- When a bottle-top dispenser is primed, this part leads the liquid and air back into the bottle.
- Heights count from the bottle's rim. The socket in the valve block opens downward at +3 mm, 10.5 mm in front of the bottle's axis.
- The socket narrows from 5.6 mm to a land of 4.85 mm between +9 and +11 mm, where it ends in a 3 mm passage. The part is pushed in and pulled out by hand.
- The inlet valve beside it reaches 7.2 mm from the bottle's axis. The neck's bore is 30 mm, and it widens into the bottle 35 mm below the rim.
- The air inlet opens at +3 mm, behind the axis, and should stay dry.
- No pressure to speak of; water, ethanol, 20% hydrochloric acid; steam at 121 °C.
- Quantity: 20,000 a year.

Liquid let go at the block would splash round the air inlet and down the neck. The tube therefore ends 44 mm below the rim, 9 mm past the end of the neck and 47 mm below the air inlet. With 11 mm above the rim, that makes 55 mm.

Its outside is 5 mm, 0.15 mm tight on the socket's land. The land is only 2 mm long, so a hand can push the tube in; with no pressure inside, this light grip is enough. On its way down the tube clears the inlet valve by 0.8 mm and the glass by 2 mm.

The 3.6 mm bore is wider than the 3 mm passage above it, also when the land squeezes it, so it adds no narrow place.

FEP resists the acid and steam. The tube is extruded and cut to length, square at the top and at 45° at the foot.

CAD program (CadQuery, mm):

```python
"""Return tube, upright on its own axis: z = 0 is the tip of its foot, 44 mm below the bottle's rim."""

import math

import cadquery as cq

RETURN_D, RETURN_BORE, RETURN_TOP, RETURN_LOW, RETURN_MITRE = 5, 3.6, 11, -44, 45

d = RETURN_D
bore = RETURN_BORE
length = RETURN_TOP - RETURN_LOW
mitre = RETURN_MITRE

slope = math.tan(math.radians(mitre))

# The tube starts below its mitred end, which is then cut to length
tube = (
    cq.Workplane("XY", origin=(0, 0, -d))
    .circle(d / 2)
    .circle(bore / 2)
    .extrude(length + d)
)

# Everything below the mitre, which meets z = 0 at y = -d / 2
waste = (
    cq.Workplane("YZ")
    .polyline([(-d, -d / 2 * slope), (d, 3 * d / 2 * slope), (d, -2 * d), (-d, -2 * d)])
    .close()
    .extrude(d, both=True)
)

result = tube.cut(waste)
```
